Under a stud welding head, this part keeps two 28 mm ball bushes in the body, guides the stud feed tube and shields the piston from spatter. Sizes are in mm from the piston's axis at the body's underside. The body is 60 square, with M4 threads at 23 each way. The piston is 16 thick, with a loading slot in front, 46 to 89 down. The feed tube, 12 thick, leans forward 24 degrees; its axis passes 9.6 ahead at 62 down, and it must be locked in place. A 5 mm pin, 10 right and 19 behind, hangs down to stop the piston turning and takes 650 N sideways. A clamp on the piston rises to 15 down and reaches 13 ahead. Twelve are needed a year.

I mill it from one block of free-cutting brass, because spatter hardly sticks to it and the angled hole and deep slot cut cleanly.

The flange is 14 thick, 1 mm above the clamp at its highest. Its 18 hole passes the piston and holds back the bushes. The pin is pressed into a 4.97 hole, and the screws are countersunk to stay out of the clamp's way.

In front a nose runs 86 down. Its top slopes at 24 degrees, so the tube's 12.1 hole starts square to the surface. Just under the flange the nose is 34 wide, which leaves 11 beside the tube for an M4 locking screw. Below 44 it is 22 wide, and a 16 slot in its back lets the tube out toward the piston between walls of 3.

The root behind the nose is rounded to 8.5. That is as much as the rising clamp allows: its corner passes 0.2 away.

CAD program (FreeCAD, mm):

```python
"""Nose plate."""

import math

import FreeCAD as App
import Part
from FreeCAD import Vector

DOWN = Vector(0, 0, -1)
RIGHT = Vector(1, 0, 0)
SIDES = (1, -1)
CLEARANCE = {3: 3.4, 4: 4.5, 5: 5.5, 6: 6.6, 8: 9}
SUNK_HEAD = 2.24  # times the thread

DOWEL_SEAT = 4.97

PLAY = 0.05
HEAD_W = 60
HEAD_THROAT = 18
NOSE_T = 14
HEAD_BOLT = 23
NOSE_FRONT, NOSE_BACK, NOSE_STEPS, NOSE_TIP, NOSE_ROOT = -47, -18, ((34, -44), (22, -86)), -38, 8.5  # under its flange the brass nose narrows twice: width, down to
NOSE_SLOT, NOSE_SLOT_TOP, NOSE_SLOT_FLOOR = 16, -32, -34  # the feed tube leaves it through a slot in its back
GUIDE_PIN_AT = (10, 19)
FEED_ANGLE = 24
FEED_D = 12
FEED_L = 100
FEED_AT = Vector(0, -9.6, -62)
FEED = App.Placement(FEED_AT, App.Rotation(RIGHT, FEED_ANGLE))
FEED_LOCK = FEED.multVec(Vector(0, 0, 46))
NOSE_SCREW = 4
NOSE_SCREWS_AT = [Vector(x * HEAD_BOLT, y * HEAD_BOLT, -NOSE_T) for x in SIDES for y in SIDES]
FEED_SCREW = 4


def block(x, y, z):
    """A box. Each size is a pair from and to."""
    spans = [sorted(v) for v in (x, y, z)]
    return Part.makeBox(*(b - a for a, b in spans), Vector(*(a for a, b in spans)))


def passed(size, seats, grip):
    """Clearance holes for the screws."""
    clear, head = CLEARANCE[size] / 2, SUNK_HEAD * size / 2
    tools = []
    for seat in seats:
        tools.append(Part.makeCylinder(clear, grip, seat, -DOWN))
        tools.append(Part.makeCone(head, clear, head - clear, seat, -DOWN))
    return tools


def nose_outline():
    """From the side. In front of the body its top falls away square to the feed tube."""
    side, brow, (_, step), (_, foot) = HEAD_W / 2, 1.5 - HEAD_W / 2, *NOSE_STEPS
    drop = (NOSE_FRONT - brow) * math.tan(math.radians(FEED_ANGLE))
    points = [(side, 0), (brow, 0), (NOSE_FRONT, drop), (NOSE_FRONT, step), (NOSE_TIP, foot), (NOSE_BACK, foot), (NOSE_BACK, -NOSE_T), (side, -NOSE_T)]
    return Part.Face(Part.makePolygon([Vector(-HEAD_W / 2, y, z) for y, z in points + points[:1]]))


def nose_slot():
    foot, r = NOSE_STEPS[-1][1], NOSE_SLOT / 2
    a, b, top, c, d = [
        Vector(x, NOSE_SLOT_FLOOR, z)
        for x, z in ((-r, foot), (-r, NOSE_SLOT_TOP), (0, NOSE_SLOT_TOP + r), (r, NOSE_SLOT_TOP), (r, foot))
    ]
    wire = Part.Wire([
        Part.LineSegment(a, b).toShape(),
        Part.Arc(b, top, c).toShape(),
        Part.LineSegment(c, d).toShape(),
        Part.LineSegment(d, a).toShape(),
    ])
    return Part.Face(wire).extrude(Vector(0, NOSE_BACK - NOSE_SLOT_FLOOR, 0))


def make_nose_plate():
    """Keeps the ball bushes in, holds the feed tube, and shields the piston's slot from spatter."""
    foot = NOSE_STEPS[-1][1]
    nose = nose_outline().extrude(Vector(HEAD_W, 0, 0))
    root = Vector(0, NOSE_BACK, -NOSE_T)
    nose = nose.makeFillet(NOSE_ROOT, [e for e in nose.Edges if e.CenterOfMass.distanceToPoint(root) < 0.01])
    nose = nose.makeFillet(4, [e for e in nose.Edges if abs(e.CenterOfMass.z - foot) < 0.01 and abs(e.Length - HEAD_W) < 0.01])

    for (width, _), top in zip(NOSE_STEPS, (-NOSE_T, NOSE_STEPS[0][1])):
        for side in SIDES:
            nose = nose.cut(block((side * width / 2, side * HEAD_W), (NOSE_FRONT, 0), (foot, top)))
    nose = nose.cut(nose_slot())

    tools = [
        Part.makeCylinder(HEAD_THROAT / 2, NOSE_T, Vector(0, 0, 0), DOWN),
        Part.makeCylinder(DOWEL_SEAT / 2, NOSE_T, Vector(*GUIDE_PIN_AT, 0), DOWN),
        *passed(NOSE_SCREW, NOSE_SCREWS_AT, NOSE_T),
        Part.makeCylinder(FEED_D / 2 + PLAY, FEED_L, FEED_AT, FEED.Rotation.multVec(Vector(0, 0, 1))),
        Part.makeCylinder(FEED_SCREW / 2, HEAD_W / 2, FEED_LOCK, RIGHT),
    ]
    for tool in tools:
        nose = nose.cut(tool)
    return nose.removeSplitter()


result = make_nose_plate()
Part.show(result)
```
